A battery pack lies in a shallow cradle in a box worn on the back, and must not rattle or lift out when the wearer bends or walks. Design the piece that holds it down.

The pack is 112 × 68 mm on top and weighs 310 g. The closed lid's flat inner face is 8 mm above it. The piece stays on the lid when that comes off, so the pack can be lifted straight out. It must press gently: the pack has a soft plastic skin, and the lid is thin sheet held only at its corners. Room temperature, dry. We build three boxes a year.

Foam fills the gap and keeps pressing as sizes vary. I cut it flat on the laser, 11 mm thick for a gap of 8 mm, so the lid squeezes it by 3 / 11 = 27 %. That holds the pack without a hard spot on its skin, if the foam is soft: I take open-cell polyurethane that gives about 4 kPa at this squeeze. On 90 × 50 = 4500 mm² that is 18 N, six times the pack's weight of 3 N. Closed-cell foam can press ten times as hard and would bow the lid, so it won't do here.

It is 90 × 50 mm, with 5 mm corners. Centred on the pack, it leaves 11 mm at each end and 9 mm at each side, so the foam stays on the pack as it bulges. The flat back is glued to the lid.

The model, in OpenSCAD:

```openscad
/* Battery pad, drawn unsqueezed: z = 0 lies on the pack, z = 11 is glued to the lid.
Most names below serve other pieces cut from sheet, for the vest that carries the box. */

$fn = 96;

BATTERY_PAD = 11;

module blank(x, y, r) {
    translate([-x / 2, -y / 2])
        offset(r) offset(delta = -r) square([x, y]);
}

linear_extrude(BATTERY_PAD) blank(90, 50, 5);
```
